The landing legs of a drone are sprung steel bows, each held in two eyes. The bow must be able to rock in the eye when it bends, without metal touching metal. Design what goes between.

Take the eye's centre as datum. The eye's bore is 18 mm and 20 mm long, and its outside is 23 mm. The bow is a painted tube, 12 mm across, curved to a radius of 345 mm. During assembly the eye, with this part already in it, is run up the tube from its end, round the curve.

In the worst landing the tube presses across the eye with 1,070 N for a moment. It also tugs lengthwise. The place is outdoors, in mud, rain and sun. Four per aircraft make 600 a year.

Rubber lets the tube tilt in the eye by giving way, with no sliding joint to wear or rattle. EPDM stands sun and rain.

The sleeve is 18.4 mm outside and 11.6 mm inside. Fitted, its 3.4 mm wall is squeezed to 3 mm, which grips the tube and fills the eye. The bore is straight: over 24 mm a 345 mm curve departs from a line by only about 0.2 mm, and the rubber takes that up.

A flange at each end, 20.5 mm across and 2 mm thick, keeps the sleeve in place when the tube tugs. Being rubber, a flange can be pressed through the 18 mm bore, so one piece does the job.

The worst push spreads over 12 x 20 mm, about 4.5 MPa for a moment. The bush is pressed round a loose pin in a mould that parts along its axis.

CAD program (CadQuery, mm):

```python
"""Leg bush."""

import cadquery as cq

LEG_D = 12
CLAMP_L = 20
CLAMP_BORE, BUSH_SQUEEZE, BUSH_FLANGE_D, BUSH_FLANGE_T = 18, 0.4, 20.5, 2  # the bow rocks in rubber, so that all its length is a spring


def bush_body():
    return (
        cq.Workplane("YZ")
        .circle((CLAMP_BORE + BUSH_SQUEEZE) / 2)
        .extrude(CLAMP_L / 2, both=True)
        .faces(">X").workplane()
        .circle(BUSH_FLANGE_D / 2)
        .extrude(BUSH_FLANGE_T)
        .faces("<X").workplane()
        .circle(BUSH_FLANGE_D / 2)
        .extrude(BUSH_FLANGE_T)
    )


bush = bush_body().faces(">X").workplane().hole(LEG_D - BUSH_SQUEEZE)

result = bush
```
